At the top of a drone's mast, a 4 mm carbon rod, sits a 50 mm satellite and compass disc of 26 g, and one part a year has to join the two. The disc is stuck down with a round foam pad, 32 mm across and 1 mm thick, and is centred by a rim on its underside, 34.3 mm inside and 1.6 mm deep; its cable comes out just outside that rim. The compass lies only a few millimetres above the joint, which must stay square to the rod through landings at three times the weight.

Steel this close to a compass would disturb it, so the head is aluminium. It is round, so it is turned in one piece: a thin flange for the disc and a slim hub for the rod.

The flange is 34 mm across, which gives the disc's rim 0.15 mm of play all round. It is wider than the 32 mm foam pad, so the whole pad sticks. With the pad in between, the rim still reaches 0.6 mm down the flange's edge, enough to centre the disc, and the cable outlet stays clear. Two millimetres of thickness is ample for 26 g.

The rod is bonded in a 4.1 mm bore, 10 mm deep, which leaves 0.05 mm all round for adhesive and holds the flange square. The bore stops at the flange, so the face under the pad is unbroken. An 8 mm hub leaves about 2 mm of wall and keeps weight off the mast's top.

The part in CadQuery (millimetres):

```python
"""Mast head, drawn upside down: the face for the disc's pad is at z = 0, and the rod's bore opens at the top."""

import cadquery as cq

LEAD_IN = 0.3
BOND = 0.1  # play of the bonded rod in its bore, on the diameter
MAST_D = 4
MAST_SOCKET = 10
MAST_HEAD_D, MAST_HEAD_T, MAST_HEAD_H, MAST_HEAD_HUB = 34, 2, 12, 8


def mast_fitting(flange_d, flange_t, height, hub_d):
    flange = cq.Workplane("XY").circle(flange_d / 2).extrude(flange_t)
    hub = cq.Workplane("XY").circle(hub_d / 2).extrude(height).faces(">Z").edges().chamfer(0.5)
    return (
        flange.union(hub)
        .faces(">Z")
        .workplane(origin=(0, 0, height))
        .cskHole(MAST_D + BOND, MAST_D + BOND + 2 * LEAD_IN, 90, depth=MAST_SOCKET)
    )


def make_mast_head():
    return mast_fitting(MAST_HEAD_D, MAST_HEAD_T, MAST_HEAD_H, MAST_HEAD_HUB)


result = make_mast_head()
```
